Design the movable one of two pasta rollers. It spins on a shaft that stands still, and is driven by a gear at one end.

- Working length: 140 mm. The other roller is 19.9 mm in diameter; the centres stand 20.32 to 22.38 mm apart, for gaps of 0.42 to 2.48 mm.
- Shaft: 9.94 mm, supported 2.25 mm beyond the roller's drive end and 12.3 mm beyond its gear end.
- Two bushes, 10 mm bore, 13.03 mm outside and 7 mm long, go between roller and shaft.
- Gear hub: a hexagon 13 mm across flats, its corners rounded to 14.5 mm diameter. It reaches 5.5 mm into the gear end and brings up to 5 N m.
- Dough spreads the rollers with 500 N; the gap should open alike at both ends.
- The gear's bore needs a store of grease.
- A scraper blade rubs on the surface, which touches dough.
- 30,000 a year.

The centre distances and gaps fix the diameter at 19.9 mm. Stock stainless 304 tube, 20 x 4 mm, leaves 0.1 mm to grind off and already has a 12 mm bore, so only the ends need boring.

For equal give, each bush should lie equally far from its shaft support. The supports are at unequal distances, so the bush seats are too: the bushes' middles lie 20 mm deep at the drive end and 10.5 mm deep at the gear end, which puts them 22.3 and 22.8 mm from the supports. The seats are 13.0 mm for a light press fit. The mouths outside them are 13.15 mm, so that a bush slides in freely until it reaches its seat.

The gear's socket is broached, 13.2 mm across flats and 5.5 mm deep. A groove behind it, 15 mm in diameter and 1.5 mm long, gives the broach's chips somewhere to break off and later holds the grease. It leaves a 2.45 mm wall.

The outside is ground and polished, with 0.2 mm edges.

CAD program (CadQuery, mm):

```python
"""Roller tube. The adjustable roller: a seat for a bush at each end, and a socket for its gear's hub.

The origin is the roller's middle, with z along its axis and the gear end at +Z.
"""

import math

import cadquery as cq

ROLLER_L = 140
ROLLER_D, ROLLER_BORE, ROLLER_EDGE = 19.9, 12, 0.2  # ground from tube 20 x 4
SHAFT_D = 10
BUSH_WALL = 1.5
MOUTH_D, SOCKET_L, CHIP_ROOM_D, CHIP_ROOM_L = 13.15, 5.5, 15, 1.5  # a groove ends the broached socket
ROLLER_BUSH_L = 7  # both lie equally far from their journals, so the gap stays parallel under load
SEAT_DEPTHS = {1: SOCKET_L + CHIP_ROOM_L + ROLLER_BUSH_L, -1: 23.5}  # gear end and drive end
HUB_D, HUB_FLATS, HUB_PLAY = 14.5, 13, 0.2  # hexagon with round corners, in the adjustable roller
X_ROLLER = ROLLER_L / 2


def hexagon(plane, flats, length):
    return plane.polygon(6, flats / math.cos(math.radians(30))).extrude(length)


def hub(plane, length, play=0):
    round_bar = plane.circle((HUB_D + play) / 2).extrude(length)
    return hexagon(plane, HUB_FLATS + play, length).intersect(round_bar)


part = cq.Workplane("XY").circle(ROLLER_D / 2).extrude(X_ROLLER, both=True)
part = part.cut(cq.Workplane("XY").circle(ROLLER_BORE / 2).extrude(ROLLER_L, both=True))
for side, depth in SEAT_DEPTHS.items():
    end = cq.Workplane("XY", origin=(0, 0, side * X_ROLLER))
    part = part.cut(end.circle(SHAFT_D / 2 + BUSH_WALL).extrude(-side * depth))
    part = part.cut(end.circle(MOUTH_D / 2).extrude(-side * (depth - ROLLER_BUSH_L)))
part = part.faces("<Z or >Z").edges().chamfer(ROLLER_EDGE)

chip_room = (
    cq.Workplane("XY", origin=(0, 0, X_ROLLER - SOCKET_L))
    .circle(CHIP_ROOM_D / 2)
    .extrude(-CHIP_ROOM_L)
)
socket = hub(cq.Workplane("XY", origin=(0, 0, X_ROLLER)), -SOCKET_L, HUB_PLAY)

result = part.cut(chip_room).cut(socket)
```
